- Job: stop the spindle of a hand-cranked coil winder from being drawn out of its frame towards the bobbin end. A gear on the far side stops it the other way.
- Shaft: 9.95 mm steel, up to 800 r/min. It may be cross-drilled.
- Thrust face: a machined iron boss about 20 mm across. The spindle needs about 0.3 mm of end float in all, and must keep it for the machine's life.
- Room, measured from the boss: a belt pulley begins 16 mm out, and a neighbouring gear's teeth come within 18 mm of the shaft's axis.
- Load: the user's pull along the shaft when changing bobbins. No torque passes through it.
- It goes on by hand after the spindle is in the frame.
- Indoor air, sometimes damp, with light oil.
- 5,000 a year.

This is a plain ring turned from free-cutting steel bar, since it carries only a light end load and 5,000 a year suits a lathe. Zinc plating protects it in damp air.

At 19 mm across it stays within the 20 mm boss, so its whole thrust face is supported. The 10 mm length leaves about 6 mm before the pulley.

A 3 mm cross pin fixes it. A set screw could creep along the shaft and change the end float; a pin through both parts cannot. The hole lies at mid-length, with 3.5 mm of steel on each side of it. An 18 mm pin ends 0.5 mm inside the surface at both ends, so nothing sticks out while it spins.

The edges have 0.5 mm chamfers, and the one in the bore helps it onto the shaft.

CAD program (OpenSCAD, mm):

```openscad
// Collar.

$fn = 96;

BORE = 10;
PIN = 3;
EDGE = 0.5;
COLLAR_D = 19;
COLLAR_L = 10;

// A turned piece with a chamfered bore.
module ring(d, bore, length) {
    b = bore / 2;
    rotate_extrude()
        polygon([
            [b, EDGE],
            [b + EDGE, 0],
            [d / 2 - EDGE, 0],
            [d / 2, EDGE],
            [d / 2, length - EDGE],
            [d / 2 - EDGE, length],
            [b + EDGE, length],
            [b, length - EDGE]
        ]);
}

difference() {
    ring(COLLAR_D, BORE, COLLAR_L);
    translate([0, 0, COLLAR_L / 2])
        rotate([0, 90, 0])
            cylinder(h = 2 * COLLAR_D, d = PIN, center = true);
}
```
